The moving end of a disk drive's flex circuit needs a firm backing on the arm block.

What it meets:
- The block's side is flat and solid for 17 mm along the arms and 16.7 mm high. The stiffener is glued there.
- The flex is 0.1 mm thick. Its wide end carries a preamplifier chip, 4 x 6 mm, giving off 0.4 W.
- A 6 mm high strip leaves at the back, its middle 0.7 mm below mid-height of the block. It must be turned 130° away from the block, so that it sets off forward and outward into its free loop.
- The loop flexes at every seek, but the strip must not move where it turns.

Mass counts, since it swings with the arms. 1,000,000 a year, in clean air.

This is a backing plate, a heat spreader and a guide in one. Aluminium 5052 sheet, 0.3 mm thick, does all three: it is light, conducts the chip's 0.4 W into the arm block, and folds without cracking. It is blanked and folded on a multi-slide, tumbled to remove burrs, then washed and dried, since grit left in the fold could come loose among the disks.

The plate is 14.5 mm long and 15.5 mm high. That stays on the solid part of the block's side, 0.6 mm inside its upper and lower edges.

At the back a tongue is folded through 130° at an inner radius of 0.5 mm and runs on for 4 mm. The flex is bonded to its inside, so the tight turn is frozen and only the free loop beyond it bends. The tongue is 7.5 mm high, which leaves 0.75 mm above and below the 6 mm strip. It sits 0.7 mm below the plate's middle, where the strip leaves.

The model, in CadQuery:

```python
"""Flex stiffener. It lies on the arm block's side, x along it; z from the middle of the flex."""

import math

import cadquery as cq

STIFFENER_AT, STIFFENER_T, STIFFENER_L, STIFFENER_H = (0.5, 0.7), 0.3, 14.5, 15.5
GUIDE_L, GUIDE_H, GUIDE_R, GUIDE_ANGLE = 4, 7.5, 0.5, 130


def polar(radius, angle):
    """The point at a radius and an angle in degrees."""
    return radius * math.cos(math.radians(angle)), radius * math.sin(math.radians(angle))


def guide_bend(width, t, radius):
    """The fold at the back of the flex stiffener: a bend and its leg, drawn around the bend's axis."""
    outer = radius + t
    middle, end = 90 + GUIDE_ANGLE / 2, 90 + GUIDE_ANGLE
    leg_x, leg_y = polar(GUIDE_L, end + 90)
    inner_x, inner_y = polar(radius, end)
    return (
        cq.Workplane("XY", origin=(STIFFENER_AT[0], -GUIDE_R - STIFFENER_T, 0))
        .moveTo(0, outer)
        .threePointArc(polar(outer, middle), polar(outer, end))
        .line(leg_x, leg_y)
        .lineTo(inner_x + leg_x, inner_y + leg_y)
        .lineTo(inner_x, inner_y)
        .threePointArc(polar(radius, middle), (0, radius))
        .close()
        .extrude(width / 2, both=True)
    )


stiffener = (
    cq.Workplane("XY", origin=(STIFFENER_AT[0], -STIFFENER_T, STIFFENER_AT[1]))
    .box(STIFFENER_L, STIFFENER_T, STIFFENER_H, centered=(False, False, True))
    .union(guide_bend(GUIDE_H, STIFFENER_T, GUIDE_R))
)

result = stiffener
```
